A servo inside a drone's belly turns an arm outside that holds the parachute lid shut. Design the cover that closes its opening and carries the servo, so that both come out together.

Datum: the servo's output axis and the skin's inner face; x left, y aft, z up.

- The skin, 0.55 mm thick, has an opening of 62 x 14.5 mm with 3.2 mm corners, centred at x 7.5. A frame behind it narrows to 46 x 12.1 mm, and has screw bosses for 2.2 mm screws at x -19.5 and 34.5.
- The servo is 30 x 10 x 30 mm, output down. Its lugs, 1.5 mm thick and centred on y 0, have screw holes at x -10.5 and 25.5, z 14.5. A rib of the frame, at x 7.5, stands 0.1 mm behind the servo's case from z 29.5 to 35.5, and the servo's top can lean on it.
- The arm's hub, 8.6 mm across, passes through. A flat 1 mm rubber seal, 14 x 11.3 mm, wipes it and needs a level seat at z 3.5.

The lid pulls the arm down with 10 N, 20 mm aft of the axis. Stall torque is 0.5 N m. Rain. 100 a year.

The cover must be flush outside, follow the curved belly and carry two tall posts inside. That is one print in PA12 powder.

The plate is 1 mm thick and 61.2 x 13.7 mm, which leaves 0.4 mm to the skin all round. A raised block of 45.5 x 11.6 mm enters the frame with 0.25 mm of play and guides the cover in. The screws, with 0.1 mm of play in their 2.4 mm holes, keep it from turning. Servo torque reaches them as 0.5 / 0.054 = 9 N at most.

The posts stand behind the lugs, on the aft side. At stall the servo's torque pushes one post aft and pulls the other forward, with 0.5 / 0.036 = 14 N each. The lid's pull tips the servo aft with 10 x 0.02 = 0.2 N m, until its top leans on the frame's rib. Without the rib each post would carry half of that, 100 N mm. A post is 5.8 x 4.8 mm down to its foot, and even then bends there with (14 x 12 + 100) / 22 = 12 MPa, a quarter of PA12's strength. Pilot holes of 1.7 mm take the servo's screws.

The hub passes a 9.2 mm hole, 0.3 mm clear all round. A level land round it carries the seal, since the belly itself slopes.

With a dry rim, rain would creep in past the plate and through the 0.25 mm round the block. So a 1 mm bead of peelable silicone is laid on the plate, close round the block and inside both screws, just before the cover is screwed on. On the frame's ledge the servo could smear it on its way in. What the screws press out is wiped off flush. The bead peels off when the cover has been out, and a fresh one is laid each time.

The model, in build123d:

```python
"""Latch cover. Flush in the belly. The latch servo is screwed to its two posts on the bench, and goes in with it.
Drawn in the aircraft's axes, x left, y aft, z up: the servo's output axis stands at x 0, y 324, and the skin's inner face (the mould line) lies there at z -48.05."""

import math
from bisect import bisect
from build123d import *

SEAM = 185
TIP = 765
LEADING = [(0, -20), (14, -15), (35, 0), (61, 25), (85, 53), (108, 79), (132, 102), (156, 122), (SEAM, 144), (TIP, 543)]
TRAILING = [(0, 566), (30, 562), (63, 552), (96, 539), (128, 527), (160, 519), (190, 516), (226, 518), (260, 525), (300, 536), (TIP, 677)]
HALF_DEPTH = [(0, 51), (22, 48.5), (48, 42.5), (80, 34.5), (115, 27), (150, 22), (SEAM, 19.5), (TIP, 6.5)]
CAMBER = [(0, -4), (70, -1.5), (130, 3), (SEAM, 4.5), (TIP, 1.5)]
NOSE_DROP = [(0, 0), (110, 0), (SEAM, -1), (TIP, -18.5)]  # anhedral and 3 degrees of washout
TAIL_DROP = [(0, 0), (110, 0), (SEAM, -0.7), (TIP, -11.5)]
REFLEX = [(0, 4.1), (60, 3.7), (110, 3.4), (SEAM, 3.6), (TIP, 2.3)]  # how far the mean line sags at two thirds of the chord
CAMBER_END = 0.82  # the share of the chord where the camber dies out
SKIN = 0.55
GLUE = 0.15
LATCH_BAY, LATCH_PORT = (7.5, 324, 62, 14.5, 3.2), (7.5, 324, 46, 12.1, 1.5)
LID_GAP = 0.4
LID_T = 1
SERVO_LUGS = (-10.5, 25.5)
SERVO_LUG_Z = -8
LATCH_Y = LATCH_BAY[1]
LATCH_SERVO_Z = -41.5
LATCH_PLUG = 2.5


def faired(rows):
    """A smooth curve through the rows: level on the centre line, straight between the last two."""
    xs, ys = zip(*rows[:-1])
    run = (rows[-1][1] - ys[-1]) / (rows[-1][0] - xs[-1])
    slopes = [0.0] * (len(xs) - 1) + [run]
    for _ in range(50):
        for i in range(1, len(xs) - 1):
            a, b = xs[i] - xs[i - 1], xs[i + 1] - xs[i]
            slopes[i] = (3 * (b * (ys[i] - ys[i - 1]) / a + a * (ys[i + 1] - ys[i]) / b) - b * slopes[i - 1] - a * slopes[i + 1]) / (2 * (a + b))

    def value(x):
        x = abs(x)
        if x >= xs[-1]:
            return ys[-1] + run * (x - xs[-1])
        i = bisect(xs, x) - 1
        h = xs[i + 1] - xs[i]
        t = (x - xs[i]) / h
        return (1 - t) ** 2 * ((1 + 2 * t) * ys[i] + t * h * slopes[i]) + t * t * ((3 - 2 * t) * ys[i + 1] + (t - 1) * h * slopes[i + 1])
    return value


leading, trailing, half_depth, camber, reflex, nose_drop, tail_drop = map(faired, (LEADING, TRAILING, HALF_DEPTH, CAMBER, REFLEX, NOSE_DROP, TAIL_DROP))


def fullness(s):
    return 2.6 * math.sqrt(s) * (1 - s)


def mould(x, s, side):
    """The mould line at the share s of the chord: side 1 above, -1 below, 0 the mean line."""
    length = trailing(x) - leading(x)
    mean = nose_drop(x) + (tail_drop(x) - nose_drop(x)) * s + s * (1 - s) * (camber(x) * 9.2 * (CAMBER_END - s) - reflex(x) * 6.75 * s)
    return Vector(x, leading(x) + length * s, mean + side * (GLUE / 2 + half_depth(x) * fullness(s)))


def height(x, y, side):
    return mould(x, min(max((y - leading(x)) / (trailing(x) - leading(x)), 0), 1), side).Z


def opening(size, grow=0.0, plan=Plane.XY):
    x, y, width, length, radius = size
    with BuildSketch(plan) as sketch:
        with Locations((x, y)):
            RectangleRounded(width + 2 * grow, length + 2 * grow, max(radius + grow, 0.5))
    return sketch.sketch.face()


def disc(x, y, d, plan=Plane.XY):
    return Face(Wire.make_circle(d / 2, Plane(plan.from_local_coords((x, y, 0)), x_dir=plan.x_dir, z_dir=plan.z_dir)))


def prism(face, low=-90, high=90):
    return Solid.extrude(Pos(0, 0, low) * face, (0, 0, high - low))


def belly(face, low, high):
    """What lies between two heights above the lower mould line, a little beyond the face's extent."""
    box = face.bounding_box()
    xs = [box.min.X - 1 + (box.size.X + 2) * i / 12 for i in range(13)]
    ys = [box.min.Y - 1 + (box.size.Y + 2) * k / 12 for k in range(13)]
    patch = Face.make_surface_from_array_of_points([[(x, y, height(x, y, -1) + low) for y in ys] for x in xs], tol=0.005)
    return Solid.extrude(patch, (0, 0, high - low))


def layer(face, low, high):
    """The face's outline, laid on the belly between two heights."""
    return (prism(face) & belly(face, low, high)).solid()


def on_belly(x, y, lift=0.0, side=-1):
    """A plane that touches the lower mould line (the upper one, with side 1); its z points into the aircraft."""
    slope = Vector(height(x - 1, y, side) - height(x + 1, y, side), height(x, y - 1, side) - height(x, y + 1, side), 2).normalized() * -side
    return Plane(Vector(x, y, height(x, y, side)) + slope * lift, x_dir=Vector(0, 1, 0).cross(slope), z_dir=slope)


PILOT_HOLE = 1.7
CLEAR_HOLE = 2.4
LUG_T = 1.5
LID_TOP = LID_T - SKIN


def lid(size, plan=Plane.XY):
    return layer(opening(size, -LID_GAP, plan), -SKIN, LID_TOP)


def lug_faces(servo, side):
    """The faces of a servo's two lugs on one side; z points to the servo's +y."""
    return [Plane(servo.from_local_coords((x, side * LUG_T / 2, SERVO_LUG_Z)), x_dir=servo.x_dir, z_dir=servo.y_dir) for x in SERVO_LUGS]


LATCH_SERVO = Plane((0, LATCH_Y, LATCH_SERVO_Z), x_dir=(1, 0, 0), z_dir=(0, 0, -1))
LATCH_SCREWS = [on_belly(LATCH_BAY[0] + side * (LATCH_BAY[2] / 2 - 4), LATCH_Y) for side in (1, -1)]
LATCH_LAND = height(0, LATCH_Y, -1) + LATCH_PLUG + 1  # the cover's level face for the seal

with BuildPart() as posts:
    for face in lug_faces(LATCH_SERVO, -1):
        with BuildSketch(face):
            SlotCenterPoint((0, -10), (0, 0), 5.8)
            Circle(PILOT_HOLE / 2, mode=Mode.SUBTRACT)
        extrude(amount=-4.8)
    add(belly(opening(LATCH_BAY), -50, LATCH_PLUG - 1), mode=Mode.SUBTRACT)
with BuildPart() as cover:
    add(lid(LATCH_BAY))
    add(layer(opening(LATCH_PORT, -0.25), 0, LATCH_PLUG))  # a bead of peelable silicone round its foot keeps the rain out
    add(prism(opening((0, LATCH_Y, 14.4, LATCH_PORT[3] - 0.8, 3)), LATCH_LAND - 2.2, LATCH_LAND))
    add(posts.part)
    add(prism(disc(0, LATCH_Y, 9.2)), mode=Mode.SUBTRACT)
    with Locations(*(place.location for place in LATCH_SCREWS)):
        Cylinder(CLEAR_HOLE / 2, 4, mode=Mode.SUBTRACT)

result = cover.part
```
